Each side of a forklift's mast is held back to the body by an upright arm plate, 20 thick, that ends on a bolted flange. The bolts sit well outboard of the arm, so the pull tries to fold the flange. Stiffen that corner.

From the arm's outer face and the flange's front face: the arm runs 252 forward, and the flange reaches 164 outboard. From the flange's lower edge, the M16 bolts stand at heights of 28 and 126, in columns 83 and 135 outboard. They have washers 40 across and are tightened from the front. The arm pulls forward with 10.5 kN, 119 inboard of the pattern's middle. The parts around it are welded structural steel, painted, indoors. Make 80 a year.

The pull and the bolts are 119 mm apart, which makes 10.5 kN × 0.119 = 1.25 kN m in the horizontal plane. A flat rib lying in that plane, welded to both arm and flange, resists it with its full width.

At the flange it is 120 wide, which carries it past the inner bolts. With 15 mm of thickness the bending stress there is 1.25 × 10⁶ / (15 × 120²/6) = 35 MPa. It runs the arm's whole 252 mm and tapers to 20 at the front end, where little is left to carry.

The two rows of washers leave 58 mm between them. A rib of 15 fits in that gap and keeps out of the way of washers and key. The shape is a plain four-cornered plate, laser cut from S355 and tumbled, and the same piece turned over serves the other side.

The model, in FreeCAD:

```python
"""Brace rib. x runs outboard from the arm's outer face, and y back from the arm's front end to the flange's front face at 252.
Its underside, z = 0, stands 62 above the flange's lower edge."""

import FreeCAD as App
import Part
from FreeCAD import Vector

WALL_Y = 245
BRACE_T = 20
BRACE_Y = -30
BRACE_RIB_T = 15
SHIM_T = 3  # the nominal pack; it is made thicker or thinner until the mast stands plumb
BRACE_BACK = WALL_Y - SHIM_T

length = BRACE_BACK - BRACE_T - BRACE_Y
outline = Part.makePolygon([
    Vector(0, 0, 0),
    Vector(20, 0, 0),
    Vector(120, length, 0),
    Vector(0, length, 0),
    Vector(0, 0, 0),
])
rib = Part.Face(outline).extrude(Vector(0, 0, BRACE_RIB_T))

result = rib
Part.show(result)
```
